- Joins a robot's shoulder gear to its upper arm tube. Datum: the shoulder axis is z, the seam to the shoulder is z = 0, and the arm runs along x.
- Gear output at z = −52: 86 mm pilot, M6 screws on a 46 mm circle at 30° steps (none at −30°), 12.5 kN each, and a 6 mm dowel at (0, −33). The heads bear on a steel ring, 57 mm outside and 28 inside, 4 mm thick and open 11 mm wide at −30° for the wires.
- The gear's fixed ring, 110 mm across, fills z = 0 to −50 and must not touch.
- The shoulder's drum, 117 mm across, stands beyond the seam, from z = 0 up. The neck swings round it and must not touch. The shoulder's own neck leaves 120 mm for this part's drum.
- Tube: 77 mm bore, 86 mm outside (83.6 at its end, under a rubber band), starting at x = 94 on the line y = −37, z = −20; eight radial M4 screws 12.5 mm from its end.
- Lid: 78 mm across, seat at z = −69, three M3 screws on a 70 mm circle, O-ring.
- Ten thin wires pass from the gear's centre into the tube.
- Loads: 333 N m peak about z; 192 N m lasting, bending the neck sideways.
- 300 a year.

The load turns a corner here, from a flat gear face into a tube that lies aside of it. That shape suits a casting: A356 round one core, treated to T6, with only seats and holes machined.

An 11 mm web takes the gear's screws. Eleven at 12.5 kN press the steel ring on about 1,400 mm², or just under 100 MPa, against a yield of 165. The drum is therefore left solid around the web, except for a cored duct of 12 × 7 mm for the wires. It starts where the twelfth screw is left out.

A skirt of 118 mm goes round the gear's fixed ring with 0.6 mm of air, and is about 3 mm thick. The neck has a 7 mm wall, because the sideways moment reverses with every move. In the round neck, 192 N m makes only 6 MPa. Where it runs into the drum, beside the thin skirt, I estimate 55 to 65 MPa, about the alloy's fatigue strength, so this section must be tested.

The neck ends in a spigot, 25 mm long and 76.96 mm across, for bonding and eight screws.

The part in build123d (millimetres):

```python
"""Arm root.

The tables and functions also serve the robot's other housings. J1 to J7 are its joints from the floor up,
J2 the shoulder and J4 the elbow. A cartridge is a joint's motor and gear, and the bus is the ten wires.
"""

import math
from bisect import bisect
from itertools import accumulate
from types import SimpleNamespace as Sizes
from build123d import *

SHOULDER_HEIGHT, SHOULDER_OFFSET = 315, 63  # J2 above the floor, and ahead of J1
UPPER_ARM, ARM_OFFSET, ELBOW_OFFSET = 569, 37, 39  # J2 to J4; the tube behind J2; both tubes behind J4
NECK_BEHIND_SEAM = 20  # each neck but the wrist's lies so far to its own side of a pitch joint's seam
FIT = 0.04
SEAM = 0.5
PITCH = {1.6: 0.35, 2: 0.4, 2.5: 0.45, 3: 0.5, 4: 0.7, 5: 0.8, 6: 1, 10: 1.5}
CLEAR = {1.6: 1.8, 2: 2.4, 2.5: 2.9, 3: 3.4, 4: 4.5, 5: 5.5, 6: 6.6, 10: 11}
HEAD = {1.6: 3, 2: 3.8, 2.5: 4.5, 3: 5.5, 4: 7, 5: 8.5, 6: 10, 10: 16}
BREAK = 0.3  # the chamfer on cut edges that a hand meets
DRILL_POINT = 140
LARGE = Sizes(name="Large", gear=32, cup=Sizes(teeth=14, long=37.8, boss=52, bore=26), ratio=-100, ring=110, ring_pcd=100, ring_top=50, ring_seat=42, ring_screw=50, ring_count=16,
              m=4, count=12, spline=86, flange=14, link_screw=(5, 20), hub_screw=(6, 16), case=94, stator=85, stack=23, winding=5.5, air_gap=63, rotor_bore=51, torque=2.4, rated=192, peak=333,
              keeper=45, dowel=Sizes(d=6, long=14, proud=5, socket=6, r=33, angle=90), springs=5)
MEDIUM = Sizes(name="Medium", gear=25, cup=Sizes(teeth=10, long=31.8, boss=40, bore=20), ratio=-100, ring=85, ring_pcd=77.5, ring_top=43, ring_seat=38.5, ring_screw=45, ring_count=16,
               m=3, count=12, spline=70, flange=12, link_screw=(4, 12), hub_screw=(5, 16), case=72.5, stator=64, stack=18, winding=4.5, air_gap=46, rotor_bore=36, torque=1.25, rated=100, peak=157,
               keeper=35, dowel=Sizes(d=4, long=10, proud=4.3, socket=5, r=28.5, angle=105), springs=3)
SMALL = Sizes(name="Small", gear=17, cup=None, ratio=101, ring=75, ring_pcd=67, ring_top=17, ring_seat=13.5, ring_screw=20, ring_count=8,
              m=3, count=8, spline=60, flange=8, link_screw=(4, 16), hub_screw=(3, 10), case=60, stator=50, stack=14, winding=4, air_gap=35, rotor_bore=26, torque=0.42, rated=31, peak=70,
              keeper=12, springs=1)
HUB_PCD = 46
HUB_SCREWS = 12
HUB_RECESS = 30
for size in (LARGE, MEDIUM, SMALL):
    size.teeth_d = round(2.54 * size.gear, 1)
    size.face, size.hub_pcd, size.pilot = (size.ring_top + 2, HUB_PCD, HUB_RECESS) if size.cup else (size.ring_top + 6, 52, size.teeth_d + 3)
    size.top = size.face + size.flange  # the end of a roll joint's flange
    size.link_z = size.face + size.flange / 2  # the radial screws of the next link
    size.stack_top = -1 - size.winding
    size.back = size.stack_top - size.stack - size.winding  # the end of the windings; the rear parts count from here
    size.lead_r = min(size.stator / 2 - 3, 30)
    size.plate_pcd = size.case - HEAD[2.5] - 0.2
CASE_PLAY = 0.15
LARGE.pad, MEDIUM.pad = Sizes(size=(32, 6), at=(2, -22.5)), Sizes(size=(26, 4), at=(0, -19.8))  # thermal pads in the joints, not used for this part
J1_SEAT = 138
SPIGOT = 25
TUBE_SCREWS = 8
UPPER_TUBE = Sizes(start=94, end=418, d=84, collar=86, bore=72, seat=77, collars=(37, 46), screw=10, spigot_bore=64)
FORE_TUBE = Sizes(start=55, end=410, d=73, collar=77, bore=67, seat=68, collars=(40, 41), screw=8, spigot_bore=58)
J3_SEAT = 432
WALL, DRAFT, DOME_R = 4, math.tan(math.radians(1.1)), 110  # the drums taper toward their lids
SHOULDER = Sizes(d=117, long=101, edge=8, mid=NECK_BEHIND_SEAM, neck=112.5, aside=-SHOULDER_OFFSET, knee=90, root=(-28, -30, 8, -88, 12, 4.4), sweep=1.5, fillet=30, sector=(6, 54),
                 reach=SHOULDER_HEIGHT - J1_SEAT - LARGE.ring_top - SEAM, draft=DRAFT)
ARM_ROOT = Sizes(d=118, long=80, edge=10, mid=NECK_BEHIND_SEAM, neck=UPPER_TUBE.collar, aside=-ARM_OFFSET, knee=79, root=(-20, -30, 10, -60, 12, 2.6), sweep=1.5, fillet=26, sector=(-3, 53),
                 reach=UPPER_TUBE.start + SPIGOT, draft=DRAFT)
ELBOW = Sizes(d=96, long=70, edge=10, mid=NECK_BEHIND_SEAM, neck=MEDIUM.ring, aside=ELBOW_OFFSET, knee=72, root=(-20, -14, 24, -52, 12, 2.6), sweep=1.5, fillet=28, sector=(2, 41),
              reach=UPPER_ARM - J3_SEAT - MEDIUM.ring_top - SEAM, draft=DRAFT)
FORE_ROOT = Sizes(d=96, long=88, edge=8, mid=NECK_BEHIND_SEAM, neck=FORE_TUBE.collar, aside=ELBOW_OFFSET, knee=50, root=(-26, -12, 26, -64, 12, 2.6), sweep=1.2, fillet=24, sector=(1, 59),
                  reach=FORE_TUBE.start + SPIGOT, draft=DRAFT)
WRIST = Sizes(d=80, long=79, edge=0, mid=37, neck=79, aside=0, knee=40, root=(-14, -26, 26, -66, -8, 2), sweep=1.4, fillet=12, sector=(-30, 30), reach=57.5, draft=0)
RIM_RUN_OUT = 6  # the chamfer of a drum's rim ends so many degrees short of the neck
LAND, LARGE.web, MEDIUM.web, WEB_BORE, SKIRT_PLAY, RING_PLAY = 13, 11, 6, 26, 0.4, 1.2  # the cartridge's seat, and the web that a gear's output is screwed to
GUTTER_ANGLE, GUTTER_W, GUTTER_FLOOR = 30, 9, 2.5  # the bus crosses the web where one screw is left out
WEB_CORNER = 1
ROOT_WALL, DUCT, DUCT_WAY = 7, (12, 7), [(8, -63), (56, -58), (82, -50)]  # the arm root has a thick neck and is solid behind its web, but for the bus's cored duct
LID_D = 78
LID_SEAT = 11
LID_PCD = 70
LID_MOUTH = 60
LID_BOSS = 5
CORD = 1.5  # O-rings, squeezed by a fifth
LID_GLAND = (LID_MOUTH + 4, -0.8 * CORD)
CAP_SPIGOT_LONG = 10


def spot(r, angle, z=0.0):
    return Vector(r * math.cos(math.radians(angle)), r * math.sin(math.radians(angle)), z)


def frame(origin, z_dir, x_dir):
    return Location(Plane(origin, x_dir, z_dir))


def facing(points, z, way=1):
    """Places on the plane z whose own z looks out of the work: up (1) or down (-1)."""
    return [frame((x, y, z), (0, 0, way), (1, 0, 0)) for x, y in points]


def circle_of(pcd, count, z, way=1, first=0.0):
    """Places on a bolt circle; count is a number or the angles."""
    angles = [first + 360 * k / count for k in range(count)] if isinstance(count, int) else count
    return [frame(spot(pcd / 2, a, z), (0, 0, way), spot(1, a)) for a in angles]


def around(d, count, z, first=0.0):
    """Places on a round face, looking outward."""
    angles = [first + 360 * k / count for k in range(count)] if isinstance(count, int) else count
    return [frame(spot(d / 2, a, z), spot(1, a), (0, 0, 1)) for a in angles]


def round_body(*corners):
    """A body of revolution about Z through corners (diameter, z), or (diameter, z, chamfer)."""
    points, outline = [Vector(c[0] / 2, c[1]) for c in corners], []
    for k, (corner, p) in enumerate(zip(corners, points)):
        outline += [p + (q - p).normalized() * corner[2] for q in (points[k - 1], points[(k + 1) % len(points)])] if len(corner) > 2 else [p]
    with BuildPart(mode=Mode.PRIVATE) as body:
        with BuildSketch(Plane((0, 0, 0), (-1, 0, 0), (0, 1, 0))):
            Polygon(*[(p.X, p.Y) for p in outline], align=None)
        revolve(axis=Axis.Z)
    return body.part


def ring(bore, d, z0, z1):
    return round_body((bore, z0), (d, z0), (d, z1), (bore, z1))


def point(d):
    return d / 2 / math.tan(math.radians(DRILL_POINT / 2))


def sink(places, *corners):
    tool = round_body((0, corners[0][1]), *corners, *([(0, corners[-1][1])] if corners[-1][0] else []))
    add([at * tool for at in places], mode=Mode.SUBTRACT, clean=False)


def drilled(places, d, depth, above=0.0):
    sink(places, (d, above), (d, -depth))


def blind(places, d, depth):
    sink(places, (d, 0), (d, -depth), (0, -depth - point(d)))


def tapped(places, m, depth):
    """Blind threads, with the tap drill two pitches deeper."""
    core, floor = m - PITCH[m], -depth - 2 * PITCH[m]
    sink(places, (m, 0), (m, -depth), (core, -depth), (core, floor), (0, floor - point(core)))


def blend(a, b, width):
    """The smaller of two distances, rounded over that width: a fillet between two bodies."""
    return min(a, b) - width * max(1 - abs(a - b) / width, 0) ** 3 / 6


def off_neck(h, x, y, z):
    """How far a point lies outside the neck, which leans from its round end to its root and flows into the drum."""
    r, high = math.hypot(x, y), z + h.mid
    side = r - h.d / 2 + h.draft * (math.hypot(high, 3) - 3)
    end = DOME_R - math.hypot(r, z + h.long - DOME_R) if h.edge else z + h.long + 16
    drum = -blend(blend(-side, end, 1.8 * h.edge or 24), 20 - z, 24)
    t = -blend(0, max((x - h.root[0]) / (h.knee - h.root[0]), 0) ** h.sweep - 1, 0.35)
    mouth = (h.aside - h.neck / 2, h.aside + h.neck / 2, -h.mid - h.neck / 2, -h.mid + h.neck / 2, 2)
    y0, y1, z0, z1, n = (a + (b - a) * t for a, b in zip(mouth, h.root[1:]))
    half, tall = (y1 - y0) / 2, (z1 if high > 0 else z0) + h.mid
    neck = ((abs((y - y0) / half - 1) ** n + abs(high / tall) ** n) ** (1 / n) - 1) * half
    off = blend(0.92 * drum + 0.08 * neck, neck, 0.01 + h.fillet * math.sin(math.pi / 2 * min(max((h.reach - x) / min(h.reach - h.d / 2, 45), 0), 1)) ** 2)
    if not h.edge:
        return off
    # The neck stays under the lid, and near the drum it crosses the seam only within its sector: the link across the seam, here the shoulder, swings through the rest
    first, last = (math.copysign(1, h.aside) * y * math.cos(math.radians(a)) - x * math.sin(math.radians(a)) for a in h.sector)
    over, clear = blend(0.6 * z - 0.8 * min(first, -last), z + 11, 8), max(r - h.d / 2 - 10, 0) ** 2 / 40
    return -blend(blend(-off, clear - over, 10), z + h.long - LID_SEAT + 2 * clear, 14)


def neck_loft(h, wall=0.0, sections=19, points=36):
    """The neck, lofted from its round end to a section inside the drum; with a wall, the room in it."""
    def outside(p):
        d = off_neck(h, *p)
        if wall and abs(d + wall) < 12:
            d /= max(math.hypot(*((off_neck(h, *(c + 0.1 * (i == k) for i, c in enumerate(p))) - d) / 0.1 for k in range(3))), 0.5)
        return d + wall > 0

    def between(a, b, t):
        return tuple(u + (v - u) * t for u, v in zip(a, b))

    def hit(centre, toward):
        near, far = 0, 160 / math.dist(centre, toward)
        for _ in range(18):
            t = (near + far) / 2
            near, far = (near, t) if outside(between(centre, toward, t)) else (t, far)
        return between(centre, toward, t)

    ends = (h.reach, h.aside, -h.mid), (h.root[0], 0, min((h.root[3] + h.root[4]) / 2, -32))
    heart, lines, wires = between(*ends, 0.45), [], []
    for turn in (math.tau * k / points for k in range(points)):
        a, b = (hit(e, (e[0], e[1] + math.sin(turn), e[2] + math.cos(turn))) for e in ends)
        rough = [hit(heart, between(a, b, k / 60)) for k in range(61)]
        run = [0, *accumulate(math.dist(p, q) for p, q in zip(rough, rough[1:]))]
        steps = [(bisect(run, s := run[-1] * k / (sections - 1)) - 1, s) for k in range(1, sections - 1)]
        lines.append([a, *(hit(heart, between(rough[i], rough[i + 1], (s - run[i]) / (run[i + 1] - run[i]))) for i, s in steps), b])
    for row in ([Vector(p) for p in section] for section in zip(*lines)):
        way = (row[1] - row[-1]) * 2 / 3 - (row[2] - row[-2]) / 12
        wires.append(Wire([Edge.make_spline([*row, row[0]], [way, way], parameters=list(range(points + 1)), scale=False)]))
    return Solid.make_loft(wires)


def drum_body(h, wall=0.0, past=32):
    """The drum, drafted both ways from the neck's middle and closed by a dome; a wrist's drum is open at both ends."""
    r = h.d / 2 - wall
    if not h.edge:
        return ring(0, 2 * r, -h.long - past, past)
    with BuildPart(mode=Mode.PRIVATE) as drum:
        with BuildSketch(Plane((0, 0, 0), (-1, 0, 0), (0, 1, 0))) as half:
            Polygon((0, -h.long + wall + 1), (r - h.draft * (h.long - h.mid), -h.long + wall + 1), (r, -h.mid), (r - h.draft * (past + h.mid), past), (0, past), align=None)
            with Locations((0, DOME_R - h.long)):
                Circle(DOME_R - wall, mode=Mode.INTERSECT)
            fillet(half.vertices().sort_by(Axis.Y)[2], h.edge - wall)
        revolve(axis=Axis.Z)
    return drum.part


def neck_end(h):
    """The middle of the neck's end face, with z pointing into the neck."""
    return frame((h.reach, h.aside, -h.mid), (-1, 0, 0), (0, 0, -1))


def scoop(h, more=0.0):
    """The corners of the hollow in which the drum across the seam turns, here the shoulder's."""
    d = h.d + (3 if h.edge else 13) + 2 * more
    wide = max(2 * (h.knee + more), d + 7)
    return [(d, 2.5 - more / 2), (wide, max(h.neck / 2 - h.mid, 10) + 2 - more / 2), (wide + 2, 60)]


def housing_skin(h, stock=0.0):
    """Drum and neck as one solid, cut off at the seam."""
    with BuildPart(mode=Mode.PRIVATE) as skin:
        add(drum_body(h))
        add(neck_loft(h))
        add(round_body((0, stock), (scoop(h)[0][0], stock), *scoop(h), (0, 60)), mode=Mode.SUBTRACT)
        if not h.edge:
            add(ring(0, h.d + 12, -h.long - 40, -h.long - stock), mode=Mode.SUBTRACT)
    return skin.part


def bus_duct():
    way = Edge.make_three_point_arc(*[spot(r, -GUTTER_ANGLE, z) for r, z in DUCT_WAY])
    with BuildPart(mode=Mode.PRIVATE) as duct:
        with BuildSketch(Plane(way @ 0, spot(1, 90 - GUTTER_ANGLE), way % 0)):
            SlotOverall(*DUCT)
        sweep(path=way)
    return duct.part


def housing_room(h, joint, output, throat, seat_long):
    """The cored room, less the lands that carry the cartridge or the output flange, the lid and the neck's seat."""
    sunk, solid = 0 if h.edge else joint.ring_top, h is ARM_ROOT
    with BuildPart(mode=Mode.PRIVATE) as room:
        if not solid:
            add(drum_body(h, WALL))
        add(neck_loft(h, ROOT_WALL if solid else WALL))
        if solid:
            land = [(0, -h.long), (h.d + 2, -h.long), (h.d + 6, -10)]
        elif output:
            back = -joint.face - joint.web
            land = [(0, back - 1.8), (LID_MOUTH - 4, back - 1.8), (LID_MOUTH - 2, back), (h.d - 8, back + 1), (h.d + 1, back + 5), (h.d + 3, -10)]
        else:
            land = [(0, -sunk - LAND + 2), (joint.case - 6, -sunk - LAND + 2), (h.d - 6, -sunk - LAND - 2), (h.d + 1, -sunk - LAND + 2)]
        add(round_body(*land, *scoop(h, (ROOT_WALL if solid else WALL) + 1), (0, 60)), mode=Mode.SUBTRACT)
        if output and not solid:
            with Locations(Pos(0, 0, -joint.face - GUTTER_FLOOR) * Rot(0, 0, math.copysign(GUTTER_ANGLE, h.aside))):
                Box(h.d / 2 + 1, GUTTER_W, joint.web, align=(Align.MIN, Align.CENTER, Align.MAX))
        if solid:
            add(bus_duct())
        elif h.edge:
            boss = -h.long + LID_SEAT + LID_BOSS
            add(round_body((0, -h.long), (LID_D + 40, -h.long), (LID_D, boss), (0, boss)), mode=Mode.SUBTRACT)
        else:
            add(round_body((0, -h.long - 40), (h.d + 12, -h.long - 40), (h.d + 12, -h.long + CAP_SPIGOT_LONG + 1), (0, -h.long + CAP_SPIGOT_LONG + 1)), mode=Mode.SUBTRACT)
        add(neck_end(h) * round_body((throat, -1), (h.neck + 9, -1), (h.neck + 9, seat_long + (h.neck - throat) / 4), (throat, seat_long)), mode=Mode.SUBTRACT)
        add(neck_end(h) * ring(0, throat + 0.1, -1, seat_long + 0.3))
    return room.part


def socket_depth(joint):
    return joint.top - joint.ring_top - SEAM


def lid_place(h):
    return frame((0, 0, -h.long + LID_SEAT), (0, 0, -1), (-1, 0, 0))


def cut_spigot(h, tube):
    add(neck_end(h) * round_body((tube.seat - FIT - 3, -1), (tube.seat - FIT, 0.5), (tube.seat - FIT, SPIGOT), (h.neck + 14, SPIGOT), (h.neck + 14, -1)), mode=Mode.SUBTRACT)
    drilled([neck_end(h) * at for at in around(tube.seat, TUBE_SCREWS, SPIGOT / 2, 180 / TUBE_SCREWS)], 4, (tube.seat - tube.spigot_bore) / 2 + 1)


def hub_screws(h, z, way=1):
    return circle_of(HUB_PCD, [math.copysign(GUTTER_ANGLE, h.aside) + 360 * k / HUB_SCREWS for k in range(1, HUB_SCREWS)], z, way)


def hub_dowel(h, joint):
    return circle_of(2 * joint.dowel.r, [(180 if h is ELBOW else 0) - joint.dowel.angle], -joint.face)


def cut_output_seat(h, joint):
    room, pilot, back = joint.ring + RING_PLAY, joint.spline + CASE_PLAY, -joint.face - joint.web
    sink(facing([(0, 0)], 0), (room, 0), (room, -joint.ring_top - SEAM), (pilot, -joint.ring_top - SEAM), (pilot, -joint.face), (WEB_BORE, -joint.face), (WEB_BORE, back))
    with BuildPart(mode=Mode.PRIVATE) as seat:  # of the clamp ring
        add(ring(0, LID_MOUTH, -h.long + LID_SEAT, back))
        fillet(seat.edges().sort_by(Axis.Z)[-1], WEB_CORNER)
    add(seat.part, mode=Mode.SUBTRACT)
    drilled(hub_screws(h, -joint.face), CLEAR[joint.hub_screw[0]], joint.web)
    deep = joint.dowel.long - joint.dowel.proud + 0.6
    if deep < joint.web:
        blind(hub_dowel(h, joint), joint.dowel.d, deep)
    else:
        drilled(hub_dowel(h, joint), joint.dowel.d, joint.web + WEB_CORNER)


def free_rim(h, z):
    """The radius of the drum at its seam, and the angles between which the neck leaves its rim free."""
    first, last = sorted(math.copysign(1, h.aside) * a for a in h.sector)
    return h.d / 2 - h.draft * (h.mid + z), (last + RIM_RUN_OUT, first + 360 - RIM_RUN_OUT)


def break_rim(h, z=0.0):
    r, (start, end) = free_rim(h, z)
    with BuildPart(mode=Mode.PRIVATE) as edge:
        with BuildSketch(Plane.XZ.rotated((0, 0, start))):
            Polygon((r - 2 * BREAK, z + BREAK), (r + BREAK, z - 2 * BREAK), (r + BREAK, z + BREAK), align=None)
        revolve(axis=Axis.Z, revolution_arc=end - start)
    add(edge.part, mode=Mode.SUBTRACT)


LID_EDGE = LID_SEAT - DOME_R + math.sqrt(DOME_R ** 2 - (LID_D / 2) ** 2)  # how high the dome stands over the lid's seat, at its rim


def cut_lid_seat(h, solid=False):
    sink([lid_place(h)], (LID_D + 2 * BREAK, LID_SEAT), (LID_D + 2 * BREAK, LID_EDGE), (LID_D, LID_EDGE - BREAK), (LID_D, 0),
         (LID_GLAND[0], 0), LID_GLAND, (LID_MOUTH, LID_GLAND[1]), (LID_MOUTH, -LID_BOSS + (1 if solid else -1)))
    (tapped if solid else drilled)([lid_place(h) * at for at in circle_of(LID_PCD, 3, 0)], 3, LID_BOSS + 0.5)  # thread lock seals the drilled ones; this part's are blind


ROOMS = {"shoulder": (SHOULDER, LARGE, False, LARGE.spline - 8, socket_depth(LARGE) + 4),
         "arm root": (ARM_ROOT, LARGE, True, UPPER_TUBE.spigot_bore, SPIGOT + 3),
         "elbow": (ELBOW, MEDIUM, True, MEDIUM.spline - 8, socket_depth(MEDIUM) + 4),
         "forearm root": (FORE_ROOT, MEDIUM, False, FORE_TUBE.spigot_bore, SPIGOT + 3),
         "wrist": (WRIST, SMALL, False, SMALL.spline - 6, socket_depth(SMALL) + 3)}

with BuildPart() as housing:
    add(housing_skin(ARM_ROOT, -SEAM))
    add(housing_room(*ROOMS["arm root"]), mode=Mode.SUBTRACT)
    cut_output_seat(ARM_ROOT, LARGE)
    break_rim(ARM_ROOT, -SEAM)
    cut_lid_seat(ARM_ROOT, solid=True)
    cut_spigot(ARM_ROOT, UPPER_TUBE)

result = housing.part
```
